- Needed: two a year.
- Purpose: covers a small instrument on a rover's front deck. The instrument needs 70 x 60 x 60 mm of clear space.
- Below: a ribbed pedestal with a flat top, 110 x 98 mm over the ends of its ribs. Between the ribs the top is only 100 x 90 mm. Measured from its centre, four 4.5 mm holes stand at 41 mm fore and aft and 36 mm to each side. M4 screws come up through them and project 8 mm.
- Above: a carrying handle with a foot 20 mm across, 12 mm aft of the centre. An M6 screw, driven from inside the box, holds it. Its head is 6 mm high.
- Load: a hand on the handle pulls with up to 50 N in any direction, 63 mm above the roof.
- Outdoors, in sun, dust and showers.

The outline matches the pedestal's top over its ribs, 110 x 98 mm, and the height is 77 mm. Below the 4 mm roof that leaves 73 mm, or 67 mm under the head of the handle's screw, so the instrument fits.

A folded sheet box would need welded corners and four added nuts. Milled from a block of 6061, the box is one piece, open only at the bottom and at the hole for the handle's screw. Its walls are 7 mm thick at front and back and 6 mm at the sides. A post in each corner holds an M4 thread 11 mm deep, enough for the 8 mm of screw with room for the tap. Between the posts 73 x 63 mm stays clear.

The inside corners have a 7.5 mm radius, so a stout cutter can reach the full depth. The roof is 4 mm thick because the handle's pull bends it round a single 6.6 mm hole.

The walls are this thick to keep out dust and showers. With walls of 2.5 mm the box would measure 105 x 93 mm inside, and between the pedestal's ribs slots would stay open into it, 2.5 mm wide at front and back and 1.5 mm at the sides. Now it measures 96 x 86 mm inside, so the walls stand 2 mm on the pedestal's top all round, and walls and posts are bedded there in sealant. The thicker walls add 0.21 kg. The handle's foot gets sealant under it too, or rain creeps in round its screw.

CAD program (FreeCAD, mm):

```python
"""Payload box."""

import math
import FreeCAD as App
import Part
from FreeCAD import Vector

LEFT, RIGHT = -1, 1
SIDES = (LEFT, RIGHT)
PAYLOAD, PAYLOAD_SCREWS = (110, 98, 77), [(a * 41, b * 36) for a in SIDES for b in SIDES]
PAYLOAD_INSIDE = (96, 86)                           # the walls stand 2 on the pedestal's top between its ribs, bedded in sealant
POST_X = 12
CLEAR = {3: 3.4, 4: 4.5, 5: 5.5, 6: 6.6, 8: 9}
THREAD_PITCH = {3: 0.5, 4: 0.7, 5: 0.8, 6: 1.0, 8: 1.25}
Z = Vector(0, 0, 1)


def drill(shape, points, z, d, depth, way):
    """Round holes that start at height z and go in along way."""
    return shape.cut([Part.makeCylinder(d / 2, depth, Vector(x, y, z), way) for x, y in points])


def tap(shape, points, z, size, grip, way):
    """Blind threads for screws that go in by grip."""
    return drill(shape, points, z, size, math.ceil(grip + 3 * THREAD_PITCH[size] + 0.3), way)


def block(x, y, height):
    """A block on the ground, from and to."""
    return Part.makeBox(abs(x[1] - x[0]), abs(y[1] - y[0]), height, Vector(min(x), min(y), 0))


def upright(shape):
    """The vertical edges of a shape with a flat top and bottom."""
    return [e for e in shape.Edges if e.BoundBox.ZLength > 1]


def lidded_box(size, inside, screws, roof):
    """A box that is hollow from below, with a threaded post in each corner."""
    half_x, half_y = inside[0] / 2, inside[1] / 2
    depth = size[2] - roof
    room = block((-half_x, half_x), (-half_y, half_y), depth)
    for x, y in screws:
        room = room.cut(block((x - math.copysign(4.5, x), math.copysign(size[0], x)), (y - math.copysign(4.5, y), math.copysign(size[1], y)), depth))

    def on_wall(e):
        c = e.CenterOfMass
        return abs(abs(c.x) - half_x) < 1e-4 or abs(abs(c.y) - half_y) < 1e-4

    room = room.makeFillet(3, [e for e in upright(room) if not on_wall(e)])  # the posts' corners
    room = room.makeFillet(7.5, [e for e in upright(room) if on_wall(e)])

    outline = block((-size[0] / 2, size[0] / 2), (-size[1] / 2, size[1] / 2), size[2])
    outline = outline.makeFillet(2, upright(outline))
    return tap(outline.cut(room), screws, 0, 4, 8, Z)


box = lidded_box(PAYLOAD, PAYLOAD_INSIDE, PAYLOAD_SCREWS, 4)
box = drill(box, [(POST_X, 0)], PAYLOAD[2], CLEAR[6], 4, -Z)  # sealant under the handle's foot shuts it

result = box.removeSplitter()
Part.show(result)
```
